A robot's elbow turns between two cheeks. A reducer carries it on one side. On the other this part does, and the arm's cables pass through it. Measure from the cheek's outer seat, inward.

Requirements:
- Cheek: 6 mm thick, bored 43 mm H7, with a round seat of 64 mm and four M3 threads on a 54 mm circle at 45°.
- Bearing: 40 x 52 x 7 mm, in the elbow, from 6.5 to 13.5 mm. The reducer places the elbow along the axis, so this side must not fix it a second time.
- Cables: they run in a smooth bush 34 mm outside and 16.5 mm long. Outside, they bend across the seat from 5 mm out.
- Load: 1 kN radial at the bearing, swinging to and fro.
- It must come out outward for service, with nothing to push on from behind.
- Quantity: 300 a year.

Everything here is round and must share one axis, so the trunnion is turned in 7075-T6, and its holes drilled afterwards.

The flange is 62 mm across and only 3 mm thick. That leaves 2 mm for low screw heads before the cables begin. Behind it a 42.96 mm pilot, 6 mm long, finds the cheek's bore, and a 39.96 mm journal carries on through the bearing.

The journal is a slip fit. The bearing can settle along it where the reducer puts the elbow, and the trunnion can be withdrawn. The price is a risk of fretting, so it is greased.

Two M3 jacking threads lie on the screw circle, between the four flange screws. Screws driven into them push against the cheek and draw the part out.

The 34 mm bore leaves a 3 mm wall. With 1 kN acting 4 mm beyond the pilot, the stress is 4,000 / 3,000 = 1.3 MPa, so the cable bore can be this large.

CAD program (FreeCAD, mm):

```python
"""J3 trunnion."""

import math
import FreeCAD as App
import Part
from FreeCAD import Vector

Z = Vector(0, 0, 1)
SLIP = 0.04                            # play of pilots and bonded seats, off the shaft or onto the bore


def polar(r, angle):
    return r * math.cos(math.radians(angle)), r * math.sin(math.radians(angle))


def ring(circle, count, z=0, start=0):
    """Points evenly spaced on a circle about z."""
    return [Vector(*polar(circle / 2, start + 360 * k / count), z) for k in range(count)]


def turn(outline):
    """Revolves corners (diameter, z) about z."""
    points = [Vector(d / 2, 0, z) for d, z in outline]
    return Part.Face(Part.makePolygon(points + points[:1])).revolve(Vector(0, 0, 0), Z, 360)


def drill(d, depth, at):
    return [Part.makeCylinder(d / 2, depth + 2, p - Z * (depth + 1), Z) for p in at]


# z = 0 is the flange's seat in the cheek; the journal points to -z. It is a slip fit in its bearing,
# greased against fretting, and comes out again by its jacking threads.
journal, width = 40, 7
d, thick = 62, 3           # diameter, thickness
pilot, long = 43, 6        # diameter, length
bore = 34
screw, clearance = 3, 3.4
circle = 54
jacks = 0                  # the angle of two threads that draw it out
RUNNING_GAP = 0.5          # between a cheek and the link that turns in it
lead = 0.5

end = -long - RUNNING_GAP - width
body = turn([
    (bore, thick - lead), (bore + 2 * lead, thick),
    (d - 2 * lead, thick), (d, thick - lead),
    (d, lead), (d - 2 * lead, 0),
    (pilot - SLIP, 0),
    (pilot - SLIP, -long + lead), (pilot - SLIP - 2 * lead, -long),
    (journal - SLIP, -long),
    (journal - SLIP, end + lead), (journal - SLIP - 2 * lead, end),
    (bore + 2 * lead, end), (bore, end + lead),
])

# Flange screws
holes = drill(clearance, thick, ring(circle, 4, thick, 45))
# Jacking threads
holes += drill(screw, thick, ring(circle, 2, thick, jacks))

result = body.cut(holes)
Part.show(result)
```
